A drone motor's shaft is drawn up by a nut against the inner ring of its lower bearing. The thread can't start right at the bearing, so something must carry the nut's force across.

- Shaft: 11.99 mm journal, reaching 1 beyond the bearing's face; it then tapers to an M10 x 1 thread, which is full from 2.5 beyond that face. The shaft ends at 12.5.
- Bearing: inner ring 12 bore, 17.1 outside. Nothing may touch its seal or outer ring.
- Nut: 16 across flats, 5 high; up to 5 kN of clamping force.
- A circlip's lugs leave a 20 mm circle free round the shaft.
- Turns with the shaft at up to 3,400 rpm, in damp air.
- 48,000 a year.

This is a plain ring, so it is faced and parted off from drawn 6061 tube, with no other operation.

The bore is 12.2, because the ring has to slip over the last millimetre of the journal. The outside is 16: the ring bears on the inner ring's face alone, stays off the seal, and clears the circlip's lugs by 2 all round.

At 4.5 long it puts the nut 2 mm past the start of full thread, so the nut can't bind on the run-out before it clamps. The nut then ends at 9.5, with 3 mm of shaft showing.

Its section is π/4 x (16² - 12.2²) = 84 mm², so 5 kN presses it with 60 MPa, far below what 6061-T6 bears. Steel would add weight and gain nothing.

CAD program (CadQuery, mm):

```python
"""Nut spacer. Bridges the thread's run-out, so that the lower bearing sits wholly on its journal."""

import cadquery as cq

NUT_SPACER = (16, 1.9, 4.5)


def spacer(d, wall, length):
    return cq.Workplane("XY").circle(d / 2).circle(d / 2 - wall).extrude(length)


result = spacer(*NUT_SPACER)
```
